- Function: lower chord of a welded box beam that carries half of a 10 t rail cart between its wheels.
- Two webs, each 8 mm thick, 168 mm over their outsides. Their lower edge, from the beam's middle: level to ±547 mm, then rising 100 mm at 30 degrees to ±720 mm, then level again. The corners can be rounded to suit.
- At ±780 mm a 20 mm seat plate begins at each end, its top face on the webs' edge. Each has a window of 140 x 290 mm, through which a wheel stands up into the beam.
- The rail head runs 124.5 mm below the webs' middle edge, and reaches up to 36 mm inboard of the beam's centreline.
- Bending: 24.5 kN m at mid-span, where the upper chord, an 8 mm deck, lies 357.5 mm above the webs' lower edge.
- Needed: 120 a year, for dusty halls with occasional splashes.

The chord must follow the webs, so the choice is between pieces welded at each kink and one bent strip. A bent strip has no weld across the tension path between the seat plates, and four press-brake bends are cheap at this volume. I laser cut it from 8 mm S235.

It is 200 mm wide, which leaves 16 mm outside each web for the fillet welds. Area is 200 x 8 = 1,600 mm². If the two chords took the moment without the webs, each would carry 24.5 kN m / 0.366 m = 67 kN, which is 42 MPa here, so thickness is not the limit.

All bends have an inside radius of 12 mm. The ends run level for about the last 55 mm and stop at ±780 mm, where they butt against the seat plates with the top faces in line. The lowest face lies 116.5 mm above the rail.

Splashes that get in through the seat plates' windows run down the slopes, and without a drain they would stand in the level middle, 100 mm lower. Two 14 mm holes at ±450 mm let them out. They lie 55 mm off the centreline, because on it they would drip onto the rail head, where the wheels need their grip. Whichever way round the chord is fitted, their edges stay at least 12 mm clear of the head, and 14 mm inside the web. They leave 186 x 8 = 1,488 mm², which would see 45 MPa even under the full 67 kN.

The model, in CadQuery:

```python
"""Bottom flange. x runs along the beam from its middle; z = 0 is the lowest face, 8 mm below the webs' middle edge."""

import math
import cadquery as cq

AXLE_Y = 1000
PLATE = 8  # deck and frame
SEAT_REACH = 220
BELLY, BELLY_ANGLE, BELLY_LAND, BELLY_W = 100, 30, 60, 200  # the beams deepen between the wheels
BELLY_END = AXLE_Y - SEAT_REACH
BELLY_KNEE = BELLY_END - BELLY_LAND
BELLY_FLAT = BELLY_KNEE - BELLY / math.tan(math.radians(BELLY_ANGLE))
PLATE_BEND = 12  # inside radius in frame plate
DRAIN_D, DRAIN_X, DRAIN_Y = 14, 450, 55  # off the centreline, so that they don't drip onto the rail head


def mirrored(half):
    """An outline that is symmetric about x = 0, from the points of its right half."""
    return [*half, *[(-x, y) for x, y in reversed(half)]]


def bends(*levels):
    """A filter for the bends' edges at these heights, without the plate's ends."""
    return lambda e: abs(e.Center().x) < BELLY_END - 1 and any(abs(e.Center().z - z) < 0.01 for z in levels)


shift = PLATE * math.tan(math.radians(BELLY_ANGLE / 2))
inner = [(BELLY_END, BELLY + PLATE), (BELLY_KNEE, BELLY + PLATE), (BELLY_FLAT, PLATE)]
outer = [(BELLY_FLAT + shift, 0), (BELLY_KNEE + shift, BELLY), (BELLY_END, BELLY)]
tight, wide = PLATE_BEND, PLATE_BEND + PLATE

flange = (
    cq.Workplane("XZ")
    .polyline(mirrored(outer + inner))
    .close()
    .extrude(BELLY_W / 2, both=True)
    .edges("|Y")
    .filter(bends(0, BELLY + PLATE))
    .fillet(wide)
    .edges("|Y")
    .filter(bends(PLATE, BELLY))
    .fillet(tight)
)
drains = (
    cq.Workplane("XY")
    .pushPoints([(-DRAIN_X, DRAIN_Y), (DRAIN_X, DRAIN_Y)])
    .circle(DRAIN_D / 2)
    .extrude(PLATE)
)

result = flange.cut(drains)
```
